Out of the top of a press cylinder runs a rod that carries the adjustable depth stop and also clamps the piston onto the lower rod. Measured up from the piston stack's top face, the lower rod offers a 13.985 mm centring seat 9 mm long and an M12 × 1.25 stud that ends at 29 mm; the cylinder's 20 mm bush and its seals begin at 4 mm with the ram up and end at 156.5 mm with it down, and must always meet smooth rod. The stop is a sleeve with M16 × 1.5 thread, which at full stroke lies from 209.5 to 226.5 mm with two 8 mm locknuts above it, and it must screw 50 mm down from there; it stops the ram with 2,240 N at every stroke, the air is unoiled, and 300 rods are needed a year.

One end of this rod runs in seals and the other carries a thread, and the two must never meet. The smooth part keeps its full diameter for 157 mm, so 0.5 mm still stands outside the gland with the ram down. Above it, 84 mm is turned down for M16 × 1.5: 17 mm for the sleeve, 16 mm for the nuts, 50 mm for adjustment and 1 mm spare. The total is 242.5 mm.

C45 is ground to 19.93 mm and hard chromed to 19.96 mm, for long wear on unoiled air. The thread's 13.7 mm undercut is the weakest section under the stop's pull, at 2,240 / 147 = 15 MPa.

In the lower end, a 14 H7 bore 12 mm deep centres the rod on its mate, which the M12 thread alone would not do. The thread runs to 32 mm, so the stud cannot bottom. An 8 mm key fits a hexagon socket in the top. It tightens the rod and holds it against the locknuts, so no spanner flats interrupt the surface that passes the seals.

CAD program (OpenSCAD, mm):

```openscad
// Stop rod.

$fn = 96;

M12 = 12;
M16 = 16;
UNDERCUT_D = 13.7;  // M16 thread undercut after DIN 76
UNDERCUT_W = 3;
EDGE = 0.5;  // usual chamfer
TABLE_TOP = 75;
COLUMN_H = 300;
HEAD_T = 10;
HEAD_Z = TABLE_TOP + COLUMN_H;
HEAD_TOP = HEAD_Z + HEAD_T;
ROD_D = 20;
STROKE = 125;
BUMPER_PROUD = 1;  // the bumper gives this much, then the stop sleeve's steel rim lands and sets the depth
RAM_UP = STROKE - BUMPER_PROUD;
ROD_PLAY = 0.04;  // f8 over the hard chrome
CHROME = 0.015;
GROUND_ROD_D = ROD_D - ROD_PLAY - 2 * CHROME;
CAP_H = 28;
BARREL_L = 190;
ROD_LEAD = 1.5;
BOSS_H = 14;
PILOT_H = 6.5;
PISTON_H = 50;
PISTON_BORE = 14;
HUB_L = 17;
REGISTER_DEPTH = 12;
STUD_TAP_DEPTH = 32;
STUD_CORE_D = 10.8;
STUD_CORE_DEPTH = 37;
SOCKET_FLATS = 8.1;  // for an 8 mm key
SOCKET_DEPTH = 6;
SOCKET_PILOT_D = 8.3;
SOCKET_PILOT_DEPTH = 7.5;
BARREL_Z = HEAD_TOP + CAP_H;
CYLINDER_TOP = BARREL_Z + BARREL_L + CAP_H;
PISTON_Z = BARREL_Z + BARREL_L - PILOT_H - RAM_UP - PISTON_H;
SLEEVE_L = 70;
ROD_IN_SLEEVE = 2;
BUMPER_Z = CYLINDER_TOP + BOSS_H;
SLEEVE_Z = BUMPER_Z + BUMPER_PROUD;
LOCKNUT_H = 8;
LOCKNUT_Z = SLEEVE_Z + SLEEVE_L;
STOP_ROD_Z = PISTON_Z + PISTON_H + HUB_L;
STOP_ROD_PLAIN = SLEEVE_Z + ROD_IN_SLEEVE - STOP_ROD_Z;
STOP_ROD_L = LOCKNUT_Z + 2 * LOCKNUT_H - STOP_ROD_Z;

r = GROUND_ROD_D / 2;
register = PISTON_BORE / 2;
eps = 0.01;

// Half section of the groove in which a thread ends, from z upward.
module undercut(thread, z) {
    translate([UNDERCUT_D / 2, z])
        square([(thread - UNDERCUT_D) / 2 + eps, UNDERCUT_W]);
}

// Half section of a blind tapped hole, from z = 0 upward.
module tapped_end(thread, depth, core_d, core_depth) {
    tip = core_depth + 0.3 * core_d;
    polygon([
        [-eps, -eps], [thread / 2, -eps], [thread / 2, depth],
        [core_d / 2, depth], [core_d / 2, core_depth], [0, tip], [-eps, tip]
    ]);
}

module hexagon(flats) {
    circle(r = flats / 2 / cos(30), $fn = 6);
}

// Half section (radius, z) of the rod, without the hexagon socket.
module rod_section() {
    difference() {
        polygon([
            [0, 0], [r, 0], [r, STOP_ROD_PLAIN - ROD_LEAD],
            [r - EDGE, STOP_ROD_PLAIN], [M16 / 2, STOP_ROD_PLAIN],
            [M16 / 2, STOP_ROD_L - 1], [M16 / 2 - 1, STOP_ROD_L], [0, STOP_ROD_L]
        ]);
        undercut(M16, STOP_ROD_PLAIN);

        // Register and thread for the ram rod
        tapped_end(M12, STUD_TAP_DEPTH, STUD_CORE_D, STUD_CORE_DEPTH);
        polygon([
            [-eps, -eps], [register + EDGE, -eps], [register + EDGE, 0],
            [register, EDGE], [register, REGISTER_DEPTH], [-eps, REGISTER_DEPTH]
        ]);

        // Pilot hole of the socket
        translate([-eps, STOP_ROD_L - SOCKET_PILOT_DEPTH])
            square([SOCKET_PILOT_D / 2 + eps, SOCKET_PILOT_DEPTH + eps]);
    }
}

difference() {
    rotate_extrude() rod_section();

    // A key in this socket tightens the rod onto the piston, and holds it against the locknuts
    translate([0, 0, STOP_ROD_L - SOCKET_DEPTH])
        linear_extrude(height = SOCKET_DEPTH + eps)
            hexagon(SOCKET_FLATS);
}
```
